- Holds a rubber contact edge on the flank of a rail cart, against a flat 5 mm skirt with a 10 mm steel bar behind it. The bar can be drilled and tapped to suit.
- The edge is 1,745 mm long. A solid cap closes each end over 3 mm; between them its underside has a pocket 31 mm wide and 12 mm deep, which must hide the rail.
- The edge's foot snaps in: a neck 20 mm wide, with barbs 25 mm across that catch behind lips 2 mm thick. The foot reaches 6 mm deep from the lips' outer face.
- A plug of 8 mm diameter leaves the edge's back 800 mm from the middle.
- People and pallets push and rub against the edge. It must come off by hand for replacement.
- 240 a year.

A snap-in foot needs the same section along the whole length, so the rail is a C-shaped aluminium extrusion, 6063-T6, sawn and drilled. It doesn't rust behind the rubber.

The section is 30 x 12 mm with 2 mm walls, so it fills the rubber's pocket with 0.5 mm to spare on each side. The mouth is 20 mm for the neck. Inside it is 26 mm wide, which lets the 25 mm barbs spread behind the lips.

Its length is 1,737 mm, which leaves 1 mm to each end cap.

Four 6 mm holes for M5 screws lie 280 and 840 mm either side of the middle, an even 560 mm apart. The skirt backs the rail between them, so pushes don't bend it. The screw heads sit inside the channel, under the foot. It leaves them 4 mm above the floor, so they are button heads, 2.75 mm high; a cap head's 5 mm would hit the foot.

A 12 mm hole at 800 mm lets the plug through.

The model, in CadQuery:

```python
"""Side edge rail."""

import cadquery as cq

SIDE_EDGE = 1745
EDGE_RAIL, EDGE_RAIL_T, EDGE_RAIL_MOUTH, EDGE_CAP = (30, 12), 2, 20, 4
SIDE_EDGE_SCREWS, SIDE_EDGE_LEAD = (-840, -280, 280, 840), 800
LEAD_HOLE = 12


def edge_rail_section():
    (w, h), t, m = (EDGE_RAIL[0] / 2, EDGE_RAIL[1]), EDGE_RAIL_T, EDGE_RAIL_MOUTH / 2
    half = [(w, 0), (w, h), (m, h), (m, h - t), (w - t, h - t), (w - t, t)]
    return half + [(-y, z) for y, z in reversed(half)]


length = SIDE_EDGE
screws = SIDE_EDGE_SCREWS
lead = SIDE_EDGE_LEAD

floor = cq.Workplane("XY", origin=(0, 0, EDGE_RAIL_T))

rail = (
    cq.Workplane("YZ")
    .polyline(edge_rail_section())
    .close()
    .extrude(length / 2 - EDGE_CAP, both=True)
    .copyWorkplane(floor)
    .pushPoints([(x, 0) for x in screws])
    .hole(6)
    .copyWorkplane(floor)
    .pushPoints([(lead, 0)])
    .hole(LEAD_HOLE)
)

result = rail
```
